A robot's cables and hoses leave its connector box through an opening into the base. Beyond it they twist as the robot turns ±170°. They must be tied down at the opening, so that the plugs feel none of this.

Datum: the opening's vertical centre line; heights from the floor, in mm.

- Opening: 136 wide, from height 37 to 119, in a flat wall.
- Two M6 screws that already hold the box can also carry this part: 85 to each side, height 37.
- 13 mm power leads cross at height 50, and a 4 mm earth lead below them, at 42. Hoses and the other thin leads cross above, their undersides no lower than 73. The lines spread up to 55 to each side.
- Both layers need tying points.
- Allow a pull of 50 N at mid-span, square to the wall.
- Dry, inside a closed box.
- 400 a year.

The lines leave a free strip between height 56.5, the top of the power leads, and 73. The bar fills it from 57 to 72, so both layers can be tied to it. Two legs, 21 mm wide, bring it down to the box's own screws, through 6.6 mm holes. The cut-out between the legs is 146 mm wide and clears the opening.

Seven slots of 7 × 4 mm at 18 mm pitch take cable ties over 54 mm to each side. Their corners are rounded to 1.5 mm.

The bar is 3 mm DC01. At a slot, 11 × 3 mm remains: 50 N × 170 / 4 over 16.5 mm³ gives 129 MPa, below the roughly 140 MPa at which this soft steel may yield. Everything lies in one plane, so laser cutting makes it without a bend or a tool. Zinc plating is enough in a dry box.

The model, in FreeCAD:

```python
"""Tie bar, drawn lying flat: x runs from the opening's centre line, y is the height from the floor, z the thickness."""

import FreeCAD as App
import Part
from FreeCAD import Vector

CLEAR = {3: 3.4, 4: 4.5, 5: 5.5, 6: 6.6, 8: 9, 10: 11, 12: 13}
NECK_TAPS = [(-170 / 2, 92 - 110 / 2), (170 / 2, 92 - 110 / 2)]   # the lower two, M6
TIE_BAR, TIE_SLOTS = (57, 72), range(-54, 55, 18)   # the harness is tied to it where it leaves the box: its edges, and its slots
GLAND_PLATE = (64, 84, 3)
SHEET_T = GLAND_PLATE[2]


def prism(u0, u1, v0, v1, r, start, end):
    """A block from one station to another along z, its upright edges rounded."""
    block = Part.makeBox(u1 - u0, v1 - v0, end - start, Vector(u0, v0, start))
    return block.makeFillet(r, [e for e in block.Edges if e.BoundBox.ZLength > 1])


def around(centre, size, r, start, end):
    return prism(centre[0] - size[0] / 2, centre[0] + size[0] / 2,
                 centre[1] - size[1] / 2, centre[1] + size[1] / 2, r, start, end)


(low, high), (screw, foot) = TIE_BAR, NECK_TAPS[0]

bar = prism(screw - 9, 9 - screw, foot - 9, high, 5, 0, SHEET_T)
cuts = [prism(screw + 12, -12 - screw, 0, low, 4, -1, SHEET_T + 1)]
for y in TIE_SLOTS:
    cuts.append(around((y, (low + high) / 2), (7, 4), 1.5, -1, SHEET_T + 1))
for x, y in NECK_TAPS:
    cuts.append(Part.makeCylinder(CLEAR[6] / 2, SHEET_T + 2, Vector(x, y, -1)))

result = bar.cut(cuts)
Part.show(result)
```
